A servo in a desk syringe pump must push a rack 18.8 mm in 60 degrees of turn, and this part joins the two. The rack is 10 mm wide with teeth of module 1.5 and 20 degrees, its pitch line 18 mm from the servo's axis; the servo carries a round horn, 20 mm across and 2 mm thick, with four holes on a 14 mm circle, whose outer face stands 2.4 mm short of the rack's centreline on the servo's side, and whose centre screw, with a 7 mm washer, must be reached from the front. The servo stalls at 1.17 N·m, the room is a dry laboratory, and five are needed a year.

The ratio fixes a pitch radius of 18 mm, which is 24 teeth of module 1.5. I make the face 10 mm wide, like the rack.

A stall puts 65 N on a tooth. At the tip it bends the root with 6 x 65 x 3.4 / (10 x 2.46²) = 22 MPa. Solid PLA carries that within its layers, so I print the gear flat, with the layers in the plane of the load. Each tooth is thinned by 0.15 mm, so that printed flanks don't bind.

The horn sits in a recess 20.2 mm wide and 2.6 mm deep. That puts the gear in the middle of the rack and centres it on the horn's rim. Four thread-forming screws go through the horn into 1.7 mm pilot holes. A 7.6 mm hole through the middle gives the way to the centre screw, so gear and horn come off the shaft together. The recess faces up in the print and needs no support.

The model, in FreeCAD:

```python
"""Pump pinion. Its face on the servo's side lies on z = 0, 5 mm from the rack's centreline; the recess opens downward there, so turn the gear over to print it."""

import FreeCAD as App
import Part
from FreeCAD import Vector
from math import acos, cos, pi, radians, sin, tan

LEAD_IN = 0.4
PRESSURE_ANGLE = 20
PILOT_22 = 1.7
SOLE_W = 60
SERVO_TIP = 15.4
HORN_D = 20
HORN_WEB = 1.2
HORN_CIRCLE = 14
PUMP_MODULE, PUMP_TEETH, PUMP_FACE = 1.5, 24, 10
PUMP_BACKLASH = 0.15  # on each of the pair: the mesh runs free with the axis 0.35 low
HOUSING_WALL = 11
WALL_BACK = HOUSING_WALL - SOLE_W / 2
HORN_FACE_Y = WALL_BACK + SERVO_TIP + HORN_WEB


def polar(radius, angle):
    return Vector(radius * cos(angle), radius * sin(angle), 0)


def gear_outline(module, teeth, shift, backlash):
    """An involute spur gear with a tooth on +x."""
    alpha, pitch = radians(PRESSURE_ANGLE), module * teeth / 2
    base, tip, root = pitch * cos(alpha), pitch + module * (1 + shift), pitch - module * (1.25 - shift)
    thick = module * (pi / 2 + 2 * shift * tan(alpha)) - backlash
    half = lambda r: thick / (2 * pitch) + tan(alpha) - alpha - tan(acos(min(base / r, 1))) + acos(min(base / r, 1))
    start = max(base, root)
    radii = [start + (tip - start) * (k / 5) ** 1.5 for k in range(6)]
    edges = []
    for k in range(teeth):
        mid, step = 2 * pi * k / teeth, 2 * pi / teeth
        for side in (-1, 1):
            flank = Part.BSplineCurve()
            flank.interpolate([polar(r, mid + side * half(r)) for r in radii])
            edges.append(flank.toShape())
            if root < base:
                edges.append(Part.LineSegment(polar(root, mid + side * half(base)), polar(base, mid + side * half(base))).toShape())
        edges.append(Part.Arc(polar(tip, mid - half(tip)), polar(tip, mid), polar(tip, mid + half(tip))).toShape())
        edges.append(Part.Arc(polar(root, mid + half(root)), polar(root, mid + step / 2), polar(root, mid + step - half(root))).toShape())
    return Part.Face(Part.Wire(Part.sortEdges(edges)[0]))


recess = HORN_FACE_Y + PUMP_FACE / 2
pinion = gear_outline(PUMP_MODULE, PUMP_TEETH, 0, PUMP_BACKLASH).extrude(Vector(0, 0, PUMP_FACE))
# The horn's seat, its four screws, and the way to its centre screw
seat = HORN_D / 2 + 0.1
pinion = pinion.cut(Part.makeCylinder(seat, recess))
pinion = pinion.cut(Part.makeCone(seat + LEAD_IN, seat, LEAD_IN))
pinion = pinion.cut(Part.makeCylinder(7.6 / 2, PUMP_FACE))
for k in range(4):
    pinion = pinion.cut(Part.makeCylinder(PILOT_22 / 2, PUMP_FACE, polar(HORN_CIRCLE / 2, k * pi / 2)))

result = pinion
Part.show(result)
```
